Between a concrete pump's piston and its hydraulic rod sits a removable link, in a box full of water. It carries up to 160 kN in compression and little tension. The piston is 90 mm long and runs in a cylinder of 180 mm bore, into which the link follows it. At the end of the stroke its rear face is still 60 mm short of the box, whose inside is 215 mm long, and the rod can go back no further. With the link taken out, the rod must be able to draw the whole piston into the box for a new cup. The piston's rear face has four M12 threads on a 90 mm circle and, midway between them, four M12 bolt heads 7.5 mm high. The rod's flange, 25 mm thick, has four M12 clearance holes on the same circle. Make 40 a year.

The length comes from the service job. The piston has to move back 60 + 90 = 150 mm. With the link out, the rod's flange is screwed to the piston and rests on its bolt heads, which costs 7.5 mm. At 185 mm long, the link gives 177 mm of draw, and the piston stands 27 mm clear inside the box.

The link can't be lifted straight out: with the rod fully back, only 185 - 60 = 125 mm lies between the box's wall and the rod's flange. It has to be tipped, and corner to corner it measures 221 mm. So once the front screws are out, the rod pushes link and piston 50 mm forward and comes back without the piston. That leaves 185 + 50 - 7.5 = 227 mm between the piston's bolt heads and the rod's flange. Then the rear screws come out, and the link tips upright, where its 120 mm pass the 125 mm gap.

I turn it from S355 bar as a spool: two flanges, 120 mm across and 25 mm thick, with a 62 mm core. 160 kN on 3,019 mm² is 53 MPa. The slim core leaves room for a socket up to 28 mm across on the front screws. A flat spanner can't reach them: with the rod fully back, their heads are still 27 mm short of the box.

The front flange has four clearance holes for the screws into the piston, and four 22 mm holes that swallow its bolt heads, so the faces meet flat. The rear flange is threaded M12 for the rod's screws. Zinc plating protects it in the water.

CAD program (build123d, mm):

```python
"""Piston spool."""

from collections import namedtuple
from functools import cache
from build123d import *

METRIC = {3: (0.5, 3.4, 5.5, 2, 2.4), 5: (0.8, 5.5, 8, 3.5, 4.7), 6: (1, 6.6, 10, 4, 5.2), 8: (1.25, 9, 13, 5.3, 6.8), 10: (1.5, 11, 16, 6.4, 8.4),
          12: (1.75, 13.5, 18, 7.5, 10.8), 16: (2, 17.5, 24, 10, 14.8), 20: (2.5, 22, 30, 12.5, 18), 24: (3, 26, 36, 15, 21.5)}
Bolts = namedtuple("Bolts", "d length places")  # each place is the middle of a head's bearing face, with Z out of the work
SPOOL_L = 185
SPOOL_FLANGE_T = 25
CUT = Mode.SUBTRACT
HERE = Location()
FACING = {"+Z": Rot(0, 0, 0), "-Z": Rot(180, 0, 0), "+X": Rot(0, 90, 0), "-X": Rot(0, -90, 0), "+Y": Rot(-90, 0, 0), "-Y": Rot(90, 0, 0)}
FLIP = FACING["-Z"]


def on(way, x=0, y=0, z=0):
    """A place whose Z points that way."""
    return Pos(x, y, z) * FACING[way]


def circle(place, pcd, count, start=0):
    return [place * Rot(0, 0, start + 360 * k / count) * Pos(pcd / 2, 0, 0) for k in range(count)]


def outline(corners, plane=Plane.XY):
    """A sketch through corners (u, v), or (u, v, radius) where they are round."""
    with BuildSketch(plane, mode=Mode.PRIVATE) as sketch:
        Polygon(*[c[:2] for c in corners], align=None)
        for u, v, radius in (c for c in corners if len(c) == 3 and c[2]):
            fillet(sketch.vertices().sort_by_distance((u, v, 0))[0], radius)
    return sketch.sketch


def boss(places, d, length, mode=Mode.ADD):
    with Locations(places):
        Cylinder(d / 2, length, align=(Align.CENTER, Align.CENTER, Align.MIN), mode=mode)


def bore(places, d, length):
    boss(places, d, length, CUT)


def turned(profile, place=HERE, mode=Mode.ADD):
    """Revolves (radius, z) corners about the Z of a place."""
    revolve(place * outline(profile, Plane.XZ), Axis(place), mode=mode)


def shanks(bolts, piece):
    """The bolts' places as the piece at that place sees them, with Z into the work."""
    return [piece.inverse() * p * FLIP for p in bolts.places]


def clear(bolts, piece=HERE):
    bore(shanks(bolts, piece), METRIC[bolts.d][1], bolts.length)


def tap(bolts, piece=HERE):
    bore(shanks(bolts, piece), bolts.d, bolts.length + max(bolts.d / 2, 4))


PISTON_BOLTS = Bolts(12, 90, circle(FLIP, 90, 4, 45))
SPOOL_BOLTS, ROD_FLANGE_BOLTS = (Bolts(12, 45, circle(on("-Z", z=z - SPOOL_FLANGE_T), 90, 4)) for z in (0, -SPOOL_L))


@cache
def make_piston_spool():
    # Spacer coupling: with it lifted out, the rod draws the whole piston back into the water box for a new cup
    with BuildPart() as part:
        t = SPOOL_FLANGE_T
        turned([(0, 0), (59, 0), (60, -1), (60, -t), (31, -t), (31, t - SPOOL_L), (60, t - SPOOL_L), (60, 1 - SPOOL_L), (59, -SPOOL_L), (0, -SPOOL_L)])
        bore(PISTON_BOLTS.places, 22, t)
        clear(SPOOL_BOLTS)
        tap(ROD_FLANGE_BOLTS)
    return part.part


result = make_piston_spool()
```
